A motor's rear bearing must stay seated in its housing, and two electrical plugs need a floating mount right beside it. One part should do both.

Looking from the shaft end, with the shaft's axis as origin: the bearing is 42 outside, and only its outer ring, from radius 17.9 outward, may be touched. The metal shields inside it are sunk 0.3. The ring stands 0.15 proud of the housing's hub. M3 threads are at radius 25.5, at 30, 150 and 270°.

The plugs' necks measure 19.4 x 5.2 at radius 28, 225°, and 5.6 x 3.0 at radius 27, 180°, long sides tangential. Each must float 0.4 every way. Their catches grip a sheet up to 2.0 thick, and the plate takes the push as they mate.

A pull of 196 N on the shaft, less 100 N of spring preload, reaches this part. Stay inside radius 36.5, as the housing's walls come in to 37. Yearly need: 12,000.

Both jobs lie in one plane, so a flat blank does them. S355 sheet 1.9 thick is pierced and blanked, tumbled and zinc plated. The plugs' catches allow no more than 2.0.

The bore is 35, which covers the outer ring's whole rim. It overhangs the bearing's shield slightly but cannot touch it, as the shield is sunk. Three ears reach the screws. Because the ring stands 0.15 proud, the plate bends a little as they are tightened and keeps pressing on the ring. The net pull of 96 N is 32 N per screw.

Between the ears at 150 and 270° the outline widens into a shelf for the plugs. Its windows are 20.2 x 6.0 and 6.4 x 3.8, the necks plus 0.4 all round. At least 3 mm of steel remains outside them to take the push of mating.

The part in build123d (millimetres):

```python
"""Clamp plate."""

import math
from build123d import *

PHASE_ANGLE = 225  # where the larger plug stands
PHASE_PAIR = (PHASE_ANGLE, 28, 3, 7.62, 1.3, (22.4, 7.6))
WINDING_PAIR = (PHASE_ANGLE - 45, 27, 2, 2.5, 0.6, (8.6, 5.4))
MATE_FLOAT = 0.4
HUB_SCREWS = [(25.5, a) for a in (30, 150, 270)]
CLAMP_BORE = 35
CLAMP_T = 1.9


def polar(r, degrees):
    return r * math.cos(math.radians(degrees)), r * math.sin(math.radians(degrees))


def turned(corner, degrees):
    """A corner (x, y) or (x, y, radius), turned about the origin."""
    v = Vector(*corner[:2]).rotate(Axis.Z, degrees)
    return (v.X, v.Y, *corner[2:])


def both_sides(corners):
    """An outline from its half above the X axis."""
    return [*corners, *((x, -y, *r) for x, y, *r in reversed(corners) if y)]


def four_sides(corners):
    """An outline from its first quarter."""
    return both_sides([*corners, *((-x, y, *r) for x, y, *r in reversed(corners) if x)])


def outline(corners):
    """The face inside the corners (x, y) or (x, y, radius)."""
    spots, bends = [Vector(*c[:2]) for c in corners], []
    for k, p in enumerate(spots):
        radius = corners[k][2] if len(corners[k]) > 2 else 0
        a, b = (spots[k - 1] - p).normalized(), (spots[(k + 1) % len(spots)] - p).normalized()
        half = math.radians(a.get_angle(b)) / 2
        reach, inset = radius / math.tan(half), radius / math.sin(half) - radius
        bends.append((p + a * reach, p + (a + b).normalized() * inset, p + b * reach) if radius else (p,))
    edges = []
    for bend, following in zip(bends, bends[1:] + bends[:1]):
        if len(bend) == 3:
            edges.append(Edge.make_three_point_arc(*bend))
        if (following[0] - bend[-1]).length > 1e-5:
            edges.append(Edge.make_line(bend[-1], following[0]))
    face = Face(Wire(edges))
    return face if face.normal_at().Z > 0 else -face


POSTS = [polar(*place) for place in HUB_SCREWS]
CLAMP_EAR = 4.6


def clamp_outline():
    """Three ears on a ring, and between the last two a shelf for the plugs, as corners with radii."""
    tip = HUB_SCREWS[0][0] + CLAMP_EAR
    first, second, third = ([turned(c, a) for c in ((tip, -3.6, 4), (tip, 3.6, 4), (*polar(25, 60), 30))] for _, a in HUB_SCREWS)
    shelf = [turned((32.5, -7, 4), WINDING_PAIR[0]), turned((34, -13, 4), PHASE_ANGLE), turned((34, 13, 4), PHASE_ANGLE)]
    return [*first, *second[:2], *shelf, *third[1:]]


def plug_tail(pair):
    """Length and width of the part of a floating plug that stands in the clamp plate."""
    long, wide = pair[5]
    return long - 3, wide - 2.4


def plug_window(pair):
    long, wide = (size / 2 + MATE_FLOAT for size in plug_tail(pair))
    return [turned((pair[1] + x, y, r), pair[0]) for x, y, r in four_sides([(wide, long, 1)])]


with BuildPart() as plate:
    with BuildSketch():
        add(outline(clamp_outline()))
        Circle(CLAMP_BORE / 2, mode=Mode.SUBTRACT)
        with Locations(*POSTS):
            Circle(3.4 / 2, mode=Mode.SUBTRACT)
        add([outline(plug_window(pair)) for pair in (PHASE_PAIR, WINDING_PAIR)], mode=Mode.SUBTRACT)
    extrude(amount=CLAMP_T)

result = plate.part
```
